Each of a robot's four arms needs buoyancy between its two plates. We need 40 pieces a year, each giving at least 1.8 litres.

The plates lie 54 mm apart. With the hull's axis as origin and x along the arm, they cover a quarter ring from 271 to 324 radius and an arm 116 wide, rounded about x = 450, with 70 mm blends. The hull wall is at radius 270. On each 45 degree line stands a block 95 wide that belongs to the next joint.

These pass through:
- 14 mm spacers on radius 283 at 11 and 27 degrees either side, at (318, 0) and at (475, ±30); they take all bolt load
- 16 mm posts at (362, 0) and (450, 0)
- a 13 mm cable plug at (306, 26) or (306, -26), depending on the arm
- on one arm, an M10 nut 16 across flats at (340, 13)

It lives in salt water and sun, and a puncture must not sink the arm.

A puncture rules out a hollow shell, so the float is solid: rigid closed-cell foam, dyed through and routed from one side. The spacers carry the bolts, so the foam needs no strength in compression. It is 53.5 mm high, half a millimetre less than the spacers: at the full 54 mm, a block a few tenths too thick would hold the plates off the spacers and take bolt load itself.

It follows the plates' outline and stops 48 mm short of each 45 degree line, which leaves half a millimetre beside the neighbouring blocks. The corners there have a 6 mm radius. Holes are 0.5 mm over the spacers and posts: 14.5 and 16.5 mm. The two cable holes are also 14.5, which passes the 13 mm plug and saves a tool change.

A 21 mm through hole clears the M10 nut. I cut it, and both cable holes, in every float, so one piece fits any arm. What remains is about 38,500 mm² x 53.5 mm = 2.1 litres.

The part in CadQuery (millimetres):

```python
"""Float."""

import math
import cadquery as cq

FLOAT_H = 53.5  # 0.5 under the spacers, which take the bolt load
ARM_R = 450
ARM_W = 116
RING_R = 324
COLLAR_R = 271
BLEND_R = 70
FLOAT_GAP = 96
FLOAT_CORNER = 6
HULL_BOLT_R = 283
HULL_BOLT_ANGLES = (-27, -11, 11, 27)
ROOT_BOLT = (318, 0)
TIP_BOLTS = ((475, -30), (475, 30))
LEG_R = 362
CABLE_HOLE = (306, 26)
PROBE_HOLE = (340, 13)
PROBE_POCKET_D = 21
SPACER_D = 14
FOAM_PLAY = 0.5
SPIGOT_D = 16


def polar(r, angle):
    return (r * math.cos(math.radians(angle)), r * math.sin(math.radians(angle)))


def both_sides(x, y):
    return [(x, -y), (x, y)]


HULL_BOLTS = [polar(HULL_BOLT_R, a) for a in HULL_BOLT_ANGLES]
SPACERS = [*HULL_BOLTS, ROOT_BOLT, *TIP_BOLTS]


def arm_block(gap, corner, height):
    """A quarter of the ring with its arm, ending gap / 2 short of each diagonal."""
    arm = cq.Workplane("XY").center(ARM_R / 2, 0).slot2D(ARM_R + ARM_W, ARM_W).extrude(height)
    apex, far = gap / math.sqrt(2), 2 * ARM_R
    quarter = (
        cq.Workplane("XY")
        .polyline([(apex, 0), (apex + far, -far), (apex + far, far)])
        .close()
        .extrude(height)
    )
    return (
        cq.Workplane("XY")
        .circle(RING_R)
        .extrude(height)
        .union(arm)
        .edges("|Z")
        .filter(lambda e: abs(math.hypot(e.Center().x, e.Center().y) - RING_R) < 0.01 and abs(e.Center().y) > 1 and e.Center().x > 0)
        .fillet(BLEND_R)
        .cut(cq.Workplane("XY").circle(COLLAR_R).extrude(height))
        .intersect(quarter)
        .edges("|Z")
        .filter(lambda e: abs(e.Center().x - abs(e.Center().y) - apex) < 0.01)
        .fillet(corner)
    )


result = (
    arm_block(FLOAT_GAP, FLOAT_CORNER, FLOAT_H)
    .faces(">Z")
    .workplane(origin=(0, 0, 0))
    .pushPoints([*SPACERS, *both_sides(*CABLE_HOLE)])
    .hole(SPACER_D + FOAM_PLAY)
    .pushPoints([(LEG_R, 0), (ARM_R, 0)])
    .hole(SPIGOT_D + FOAM_PLAY)
    .pushPoints([PROBE_HOLE])
    .hole(PROBE_POCKET_D)
)
```
